Under the arched foil of a shaver, this piece carries 29 steel blades, 0.15 mm thick at 1.3 mm pitch, and swings them ±1.1 mm (up to ±1.5 mm) at 7,500 cycles a minute in hair dust. Heights are from the axis of the foil's arch: the blades' dovetail roots hang from it, 4.6 mm wide at the top, 6.4 mm at the bottom and 1.6 mm deep, while the driver, 4 x 3 mm, ends 5.7 mm below it, has a 0.35 mm barb, 2 mm wide, on each broad face between 5.9 and 8.25 mm below, and widens to a 6 mm shoulder at 11.5 mm. A 3 mm coil spring, 3.2 mm long when fitted, stands on the driver's end and pushes the piece outward; it must float 0.8 mm inward, come off by hand and go back either way round, and 300,000 are made a year.

The blades must stay put through millions of reversals, so the block is moulded round their roots in 30% glass-filled nylon. It is 8.8 mm wide and 2.5 mm thick, which leaves 1.2 mm of plastic beside each root and 0.9 mm below it.

A socket, 4.2 x 3.3 mm at its mouth, slides on the driver and also houses the spring. It ends 10.7 mm below the axis, 0.8 mm short of the driver's shoulder, and that gap is the float.

To pass the barbs the socket must open by 0.4 mm. One wall is therefore cut free as a tongue, about 1 mm thick and 8.2 mm long. It bends most as the barb reaches the window's edge, 6.65 mm from its root: 1.5 x 1.05 x 0.4 / 6.65² = 1.4% strain. Both walls have a 2.6 mm wide window for a barb, so either way round works. The windows run 0.9 mm past the barbs, so these hold the cutter only when the head is off.

CAD program (CadQuery, mm):

```python
"""Cutter block. Moulded round the blades. One wall of its socket is a tongue; both have a window, so it snaps on either way round"""

import math

import cadquery as cq

DRAFT = 0.6
GAP = 0.2
RIB = 1.2
FOIL_Z = 18.9
BLADES, BLADE_PITCH, BLADE_T = 29, 1.3, 0.15
BLOCK_W, BLOCK_T, SOCKET_L, SOCKET_PLAY, FLOAT, RISE = 8.8, 2.5, 10.7, 0.3, 0.8, 0.9
DRIVER_W, DRIVER_H, DRIVER_L, BARB, BARB_W, BARB_Y = 4, 3, 13.2, 0.35, 2, -11
BARB_WINDOW = -BARB_Y - BARB - RISE - FOIL_Z, DRIVER_L + FLOAT - FOIL_Z

width, height = DRIVER_W + GAP, DRIVER_H + SOCKET_PLAY
depth = SOCKET_L - BLOCK_T

# socket
outline = cq.Sketch().rect(DRIVER_W + 2 * RIB, DRIVER_H + 2 * RIB).vertices().fillet(0.4)
socket = cq.Workplane("XY", origin=(0, 0, -BLOCK_T)).placeSketch(outline).extrude(-depth, taper=DRAFT)
mouth = cq.Workplane("XY", origin=(0, 0, -SOCKET_L))
bore = mouth.rect(width, height).extrude(depth, taper=DRAFT)
slits = mouth.center(0, (RIB - height) / 2).rect(2 * DRIVER_W, RIB).extrude(depth, taper=DRAFT)
window = cq.Workplane("XY", origin=(0, 0, BARB_WINDOW[0])).box(
    BARB_W + 2 * SOCKET_PLAY, BLOCK_W, BARB_WINDOW[1] - BARB_WINDOW[0], centered=(True, True, False)
)
socket = socket.cut(bore).cut(slits).cut(window)

# dovetail root
ROOT_H = 1.6
root_w = BLOCK_W - 2 * RIB
neck_w = root_w - 2 * ROOT_H / math.tan(math.radians(60))
root = (
    cq.Workplane("YZ", origin=(-BLADE_T / 2, 0, 0))
    .polyline([(-root_w / 2, -ROOT_H), (root_w / 2, -ROOT_H), (neck_w / 2, 0), (-neck_w / 2, 0)])
    .close()
    .extrude(BLADE_T)
    .val()
)
roots = cq.Workplane("XY").rarray(BLADE_PITCH, 1, BLADES, 1).eachpoint(lambda loc: root.moved(loc))

result = (
    cq.Workplane("XY", origin=(0, 0, -BLOCK_T))
    .box(BLADE_PITCH * (BLADES + 0.4), BLOCK_W, BLOCK_T, centered=(True, True, False))
    .union(socket)
    .cut(roots)
)
```
